Two sealed 18 kg batteries stand side by side in a steel tray on a tracked machine and must not slide when it brakes or bumps. Together they cover 242 x 350 mm, with 6 mm corner radii, on a 2 mm mat; from the middle of that area, two M6 hold-down rods rise from the floor 188.5 mm to the front and rear, the tray's side walls lie at 135.5 mm, a fuse block begins 198.5 mm to the front and the rear wall is 207 mm away. A nut on each rod can bear down on the part. Sixty a year.

The hold-down on the rods keeps the batteries from jumping, so this part only has to stop them sideways. At a jolt of 1 g that is 36 x 9.81 = 353 N. A flat frame round their feet is to do it, laser-cut from 8 mm acetal, which won't chafe the cases or conduct. A mould would never pay at 60 a year.

The opening is 242.3 x 350.3 mm, 0.3 over the batteries, with corners of 4 mm. Above the mat the frame still holds 6 mm of their height.

Outside it measures 270 x 396 mm, which clears the fuse block and each side wall by 0.5 mm. The end bars are 23 mm wide to take a 6.6 mm hole for each rod. The nuts there clamp frame and tray to the floor together.

The long bars are too weak to stop the batteries alone. They are 13.85 mm wide, and with both ends held fast one would bow, even without its bevel, 353 x 350³ / (384 x 2,800 x 1,771) = 8 mm under a sideways jolt. So the frame is wide enough for the tray's side wall to back the bar after 0.5 mm. A frame 264 mm wide would give way by 3.5 mm before it met the wall, and the batteries would slide with it. The lower outside edge gets a 2 mm bevel all round, routed after the laser cutting, to clear the tray's inside bend of 1.5 mm radius.

CAD program (FreeCAD, mm):

```python
"""Battery nest."""

import FreeCAD as App
import Part
from FreeCAD import Vector

CUT_PLAY = 0.3  # what the opening has over the batteries, in length and in width
CLEAR = {3: 3.4, 4: 4.5, 5: 5.5, 6: 6.6, 8: 9, 10: 11, 12: 13.5}
BATTERY = (242, 175, 175)
BATTERY_YS = (704, 879)
STRAP_YS = (603, 980)
NEST = (270, 396, 8)  # the tray's side walls, 0.5 away, back the long bars
NEST_BEVEL = 2  # clears the tray's inside bend
BATTERY_BAY = (BATTERY[0], BATTERY_YS[1] - BATTERY_YS[0] + BATTERY[1])


def rounded_box(length, width, height, radius):
    """A box centred on the Z axis, standing on z = 0, with rounded upright edges."""
    box = Part.makeBox(length, width, height, Vector(-length / 2, -width / 2, 0))
    uprights = [e for e in box.Edges if abs(e.CenterOfMass.z - height / 2) < 0.001]
    return box.makeFillet(radius, uprights)


nest = rounded_box(NEST[0], NEST[1], NEST[2], 6)
nest = nest.makeChamfer(NEST_BEVEL, [e for e in nest.Edges if abs(e.CenterOfMass.z) < 0.001])

opening = rounded_box(BATTERY_BAY[0] + CUT_PLAY, BATTERY_BAY[1] + CUT_PLAY, NEST[2], 4)
nest = nest.cut(opening)

strap_y = (STRAP_YS[1] - STRAP_YS[0]) / 2
for y in (-strap_y, strap_y):
    nest = nest.cut(Part.makeCylinder(CLEAR[6] / 2, NEST[2], Vector(0, y, 0)))

result = nest
Part.show(result)
```
